A spraying drone needs a cover over the electronics on its centre frame. Datum: the aircraft's centre at the height of the arms' axes; nose toward -y, z up.
- Four 35 mm arms leave at 45 degrees to the nose. The cover must lift straight off with the arms in place. A rubber seal will close each opening.
- Where it crosses an arm, the wall must lie 129 to 183 mm from the centre.
- The bottom plate is 250 mm wide, runs from y = -168 to 180, and has its underside at z = -25. The cover must reach below it.
- Tallest units: z = 45 at the centre, 44 at x = ±76, 40 at y = -106, 39 at y = 92.
- Four blocks, glued inside the side walls, take screws at x = ±120, y = -18 and 58.
- It carries two aerials on the left and one on the right, on 1/4 inch bulkheads with 7 mm of thread, and a tail lamp with a 7.8 mm stem.
- Sun, rain and pesticide; 400 a year at low cost.

A steel injection mould this large is hard to pay off on 400 covers a year, so I vacuum form it from ASA, which stands sunlight. The wall is 1.8 mm, thin enough for the aerials' threads.

Forming over the inside asks for draft and soft corners. The skirt leans 3 degrees, and the plan's corners have radii of 12 mm or more. The cover is 268 mm wide and 379 mm long, and its rim lies 34 mm under the arms' axes, below the plate. Each corner is cut off square to its arm, about 150 mm from the centre, so the seal meets a flat wall.

The notches are 41 mm wide, round at the top and open below, so the cover lifts off without touching the arms. A raised panel with a 3 mm crown stiffens the roof and leaves 17 mm or more over the middle unit for plugs and leads. The aerials get 6.5 mm holes, and the lamp an 8 mm one.

The model, in CadQuery:

```python
"""Canopy. Here z = 0 lies 442 mm under the brief's datum, so the arms' axes are at z = 442."""

import math
import cadquery as cq

ARM_Z = 442
ARM_ANGLES = (45, 135, 225, 315)  # rear left, rear right, front right, front left
CANOPY_Z, CANOPY_WALL, CANOPY_DRAFT, CANOPY_EDGE = 408, 1.8, 3, 6
CANOPY_SIDE, CANOPY_CORNER = 134, 213  # half the width; x + y on the cut corners
CANOPY_PLAN = ((34, -188, 60), (72, -172, 28), (86, 86 - CANOPY_CORNER, 12), (CANOPY_SIDE, CANOPY_SIDE - CANOPY_CORNER, 18),
               (CANOPY_SIDE, CANOPY_CORNER - CANOPY_SIDE, 18), (80, CANOPY_CORNER - 80, 12), (75, 191, 20))
DOME_X = (0, 50, 85, 110, 126, 140)
DOME_ROWS = ((-200, 450, 445, 434, 420, 400, 372), (-160, 480, 476, 467, 453, 433, 404), (-120, 497, 495, 489, 478, 458, 426),
             (-60, 508, 506, 501, 490, 468, 434), (0, 505, 504, 500, 492, 473, 442), (65, 496, 495, 493, 488, 475, 450),
             (130, 488, 487, 486, 482, 472, 452), (200, 482, 481, 479, 475, 466, 448))  # y, then the height at each DOME_X
ROOF_ROWS = ((-62, 60, 515), (0, 75, 511), (75, 75, 500), (146, 48, 484))  # y, half width, height
SCREEN_ROWS = ((-165, 34, 472), (-130, 47, 497), (-95, 55, 511), ROOF_ROWS[0])  # the same, for the slope in front of it
ROOF_CROWN, ROOF_FLANK, ROOF_EDGE = 3, 38, 8
VISOR_Z, VISOR_SLOPE = 512, 12  # a flat facet across that slope, from the panel's front edge
NOTCH_D = 41
WHIP_Z, WHIP_YS, STUB_Y, SMA_HOLE = 430, (-53, 30), 26, 6.5  # SMA bulkhead
LAMP_Z = 428
LAMP_HOLE = 8


def sin(angle):
    return math.sin(math.radians(angle))


def cos(angle):
    return math.cos(math.radians(angle))


def tan(angle):
    return math.tan(math.radians(angle))


def polar(r, angle):
    """A point r along a direction."""
    return r * cos(angle), r * sin(angle)


def facing(point, heading, rise):
    """A plane through a point, facing out toward a compass heading (0 is +x) and so many degrees up."""
    return cq.Plane(origin=point, xDir=(*polar(1, heading + 90), 0), normal=(*polar(cos(rise), heading), sin(rise)))


def rounded(corners):
    """A face from (x, y, corner radius) rows."""
    face = cq.Face.makeFromWires(cq.Workplane("XY").polyline([c[:2] for c in corners]).close().val())
    for x, y, r in corners:
        if r:
            corner = min(face.Vertices(), key=lambda v: (v.Center() - cq.Vector(x, y, 0)).Length)
            face = face.fillet2D(r, [corner])
    return face


def plan(half):
    """A face that is symmetric about x = 0, from the corners of its left half, nose first."""
    return rounded([*half, *[(-x, y, r) for x, y, r in reversed(half)]])


def dome_section(k, inset):
    """The dome across the aircraft at one of its rows, moved in square to the surface."""
    y, *heights = DOME_ROWS[k]
    before, after = DOME_ROWS[max(k - 1, 0)], DOME_ROWS[min(k + 1, len(DOME_ROWS) - 1)]
    half = []
    for i, (x, z) in enumerate(zip(DOME_X, heights)):
        a, b = max(i - 1, 0), min(i + 1, len(DOME_X) - 1)
        fall = math.atan2(heights[a] - heights[b], DOME_X[b] - DOME_X[a]) if i else 0
        rise = (after[i + 1] - before[i + 1]) / (after[0] - before[0]) * math.cos(fall)
        depth = inset * math.hypot(1, rise)
        half.append((x - depth * math.sin(fall), y, z - depth * math.cos(fall)))
    points = [cq.Vector(-x, y, z) for x, y, z in half[:0:-1]] + [cq.Vector(*p) for p in half]
    top = cq.Edge.makeSpline(points, parameters=[*[-x for x in DOME_X[:0:-1]], *DOME_X])
    base = cq.Wire.makePolygon([points[-1], cq.Vector(half[-1][0], y, 360), cq.Vector(-half[-1][0], y, 360), points[0]])
    return cq.Wire.assembleEdges([top, *base.Edges()])


def roof_section(y, half, z, inset):
    """The raised panel across the aircraft: a crowned top between two flanks."""
    edge, foot = half - inset * tan(ROOF_FLANK / 2), 16
    shoulder = z - inset - ROOF_CROWN
    low = shoulder - foot
    outline = (
        cq.Workplane("XZ", origin=(0, y, 0))
        .moveTo(-edge, shoulder)
        .threePointArc((0, z - inset), (edge, shoulder))
        .lineTo(edge + foot / tan(ROOF_FLANK), low)
        .lineTo(-edge - foot / tan(ROOF_FLANK), low)
        .close()
        .val()
    )
    face = cq.Face.makeFromWires(outline)
    top = sorted(face.Vertices(), key=lambda v: v.Z)[-2:]
    return face.fillet2D(ROOF_EDGE - inset, top).outerWire()


def canopy_body(inset=0, below=0):
    """The canopy as a solid, so far inside its outer face and so far past its rim."""
    outline = plan(CANOPY_PLAN).outerWire()
    if inset or below:
        outline = outline.offset2D(below * tan(CANOPY_DRAFT) - inset, "arc")[0]
    body = (
        cq.Workplane("XY")
        .add(outline)
        .toPending()
        .extrude(110 + below, taper=CANOPY_DRAFT)
        .translate((0, 0, CANOPY_Z - below))
        .intersect(cq.Solid.makeLoft([dome_section(k, inset) for k in range(len(DOME_ROWS))]))
    )
    body = body.faces("%BSPLINE").sort(lambda f: f.Area())[-1].edges().fillet(CANOPY_EDGE - inset)
    for rows in (SCREEN_ROWS, ROOF_ROWS):
        body = body.union(cq.Solid.makeLoft([roof_section(*row, inset) for row in rows]))
    visor = facing((0, ROOF_ROWS[0][0], VISOR_Z), -90, 90 - VISOR_SLOPE)
    return body.cut(cq.Workplane(visor).workplane(offset=-inset).rect(800, 800).extrude(150))


def skirt(side, y, z):
    """A plane on the canopy's left (1) or right (-1) wall, facing out."""
    return cq.Plane(
        origin=(side * (CANOPY_SIDE - (z - CANOPY_Z) * tan(CANOPY_DRAFT)), y, z),
        xDir=(0, side, 0),
        normal=(side * cos(CANOPY_DRAFT), 0, sin(CANOPY_DRAFT)),
    )


NOTCH_R = CANOPY_CORNER * cos(45) - (ARM_Z - CANOPY_Z) * tan(CANOPY_DRAFT) - CANOPY_WALL / 2  # where an arm passes the wall
AERIALS = [*[skirt(1, y, WHIP_Z) for y in WHIP_YS], skirt(-1, STUB_Y, WHIP_Z)]
TAIL_LAMP = cq.Plane(
    origin=(0, CANOPY_PLAN[-1][1] - (LAMP_Z - CANOPY_Z) * tan(CANOPY_DRAFT), LAMP_Z),
    xDir=(1, 0, 0),
    normal=(0, cos(CANOPY_DRAFT), sin(CANOPY_DRAFT)),
)

canopy = canopy_body().cut(canopy_body(CANOPY_WALL, 2))
for angle in ARM_ANGLES:  # notches, open below, so that it lifts off the arms
    notch = (
        cq.Workplane(facing((*polar(NOTCH_R, angle), ARM_Z), angle, 0))
        .moveTo(-NOTCH_D / 2, -40)
        .lineTo(NOTCH_D / 2, -40)
        .lineTo(NOTCH_D / 2, 0)
        .threePointArc((0, NOTCH_D / 2), (-NOTCH_D / 2, 0))
        .close()
        .extrude(8, both=True)
    )
    canopy = canopy.cut(notch)
for aerial in AERIALS:
    canopy = canopy.cut(cq.Workplane(aerial).cylinder(8, SMA_HOLE / 2))
canopy = canopy.cut(cq.Workplane(TAIL_LAMP).cylinder(8, LAMP_HOLE / 2))

result = canopy
```
